Each flank of our circuit breaker has a notch where accessory leads can come out. Design the piece that closes it; the same piece must serve both flanks, turned end for end.

Datum: centre of the notch's open edge, on the case's outer face.
- Notch in the front cover: 40.8 mm long at the open edge, 39.4 mm at its top, 11.7 mm up. The cover's wall is 2.5 mm thick.
- The open edge stands on a flat ledge of the case below.
- Behind, 2.8 mm in from the outer face, stand a post about 3.5 mm wide, centred 5 mm to one side, and a deck edge 2.5 mm high along the other half.
- Nothing may stand proud of the outer face or reach more than 4.8 mm in.

The piece goes in first; the cover is then lowered over it. It must let out a flat lead of 5 × 1.2 mm and be removable with a small screwdriver. Indoors, flame-retardant, finger pressure only. 120,000 a year.

The cover comes down over this piece, so the cover itself can hold it and no screw or clip is needed. I make a 2.3 mm plate that follows the notch's taper, 40.4 mm long at the foot and 39 mm at the top, 11.5 mm high. An ear at each end lies behind the cover's wall and overlaps it by 1.3 to 1.8 mm. The ears start 3 mm up, which clears the 2.5 mm deck edge. The post stops the plate from being pushed in.

The lead slot is 6.8 × 1.6 mm and sits 12 mm off centre, so it misses the post whichever way round the piece is fitted. Where it lies over the deck edge, 5.5 mm of its length stays open. At the other end, a recess 1 mm deep with a small hole takes the screwdriver. The piece comes out the way it went in, with the cover off. It can't pass through the notch: it is 43 mm long across the ears and the notch at most 40.8 mm, so prising with the cover on would only break an ear. The breaker is therefore isolated and the cover taken off first; nothing then holds the piece, and the screwdriver lifts it off the ledge. The breaker's instructions must give this order. A low rib, 0.5 mm high, ends flush with the case and gives a nail some hold.

Flame-retardant PC, injection moulded, suits a thin visible part. The gate goes on an ear, where the cover hides it.

CAD program (CadQuery, mm):

```python
"""Side insert. It closes an accessory slot, and its ears lie behind the front cover's wall. x runs up from the notch's open edge; z points outward from the plate's back, 2.8 mm behind the case's outer face."""

from math import radians, tan
import cadquery as cq

SIDES = (-1, 1)
DRAFT = 0.6
SHUT_OFF = 3.5
WALL = 2.5
CASE = 86.5
INSERT_HALF = 19.5
INSERT_TOP = 98
INSERT_T = 2.8


def about(middle, half):
    return middle - half, middle + half


def block(xs, ys, start, end, draft=DRAFT):
    """A rectangular block that narrows from one depth to the other."""
    return (
        cq.Workplane("XY", origin=(sum(xs) / 2, sum(ys) / 2, start))
        .rect(abs(xs[1] - xs[0]), abs(ys[1] - ys[0]))
        .extrude(end - start, taper=draft)
    )


high, face = INSERT_TOP - CASE, INSERT_T - 0.5
foot = INSERT_HALF + high * tan(radians(SHUT_OFF))
side_insert = (
    cq.Workplane("XY")
    .polyline([(0, -foot), (high, -INSERT_HALF), (high, INSERT_HALF), (0, foot)])
    .close()
    .extrude(face, taper=DRAFT)
)
for s in SIDES:
    side_insert = side_insert.union(
        block((WALL + 0.5, high - 0.5), (s * (INSERT_HALF - 2), s * (INSERT_HALF + 2)), 0, -1.5)
    )
side_insert = (
    side_insert
    .union(block((0.6, 8.5), (INSERT_HALF - 1.5, INSERT_HALF - 0.1), face, INSERT_T, draft=10))  # a rib for the nail
    .cut(block((1.2, 8), about(12, 0.8), face, 0))  # a slot for flat leads
    .cut(block((-1, 3.5), (-17.5, -8), face, face - 1))  # a recess, with a hole to lift it by once the cover is off
    .cut(block((1.2, 3), (-17, -15.5), face - 1, 0))
    .cut(block((5.8, 7.2), (-17, -14), face, face - 0.5))
)

result = side_insert
```
